Quarter-turn studs hold a drone's canopy. Each passes through the hull's side into a metal beam behind it, and this part lines that passage. Distances run outward from the beam's outer face.

- The hull is a 3 mm plastic skin, from about 11.5 to 14.5, with a 14 mm hole on the stud's axis. The part stays in the hull.
- The stud has a 5 mm shank. Its spring cup, 9.4 across, must stand on a seat 2 mm from the beam, and takes the stud's pull there.
- The stud's head, 13 across, has its underside at 15.
- Heat moves the hull about 0.5 mm along the beam, and the stud must not bind.
- The part may stand out from the hull's skin by 1 mm at most. Rain and salt air.
- 240 a year.

The stud's pull must go into the beam and not into a thin plastic skin. So the part is a cup whose 2 mm floor lies on the beam, with the stud's spring cup on top. The floor is only squeezed between them, and it can slide when the hull grows.

The outside is 13.8 mm, which leaves 0.1 all round for glue in the 14 mm hole. At 14.5 long it ends within a millimetre of the skin, which slopes and curves a little there. The bore of 11 gives the 9.4 cup 0.8 on each side, and the 6.6 hole in the floor gives the 5 mm shank the same, so 0.5 mm of movement passes freely. The 13 mm head covers the bore's mouth. A 0.5 chamfer leads the part into the hull.

I print it in PA12 powder: 240 small pieces a year don't pay for a mould.

The model, in build123d:

```python
"""Screw well. Bonded into the hull's side; its floor slides on the side beam, and the canopy's stud shuts it."""

from build123d import *

CLEAR = {3: 3.4, 4: 4.5, 5: 5.5, 6: 6.6}  # clearance holes
LEAD_IN = 0.5
GLUE = 0.2
LATCH_HOLE = 14
WELL_BORE = 11
WELL_L = 14.5
WELL_FLOOR = 2
LOW = (Align.CENTER, Align.CENTER, Align.MIN)

with BuildPart() as well:
    Cylinder((LATCH_HOLE - GLUE) / 2, WELL_L, align=LOW)
    chamfer(well.edges().group_by(Axis.Z)[0], LEAD_IN)
    with Locations((0, 0, WELL_L)):
        CounterBoreHole(CLEAR[6] / 2, WELL_BORE / 2, WELL_L - WELL_FLOOR)

result = well.part
```
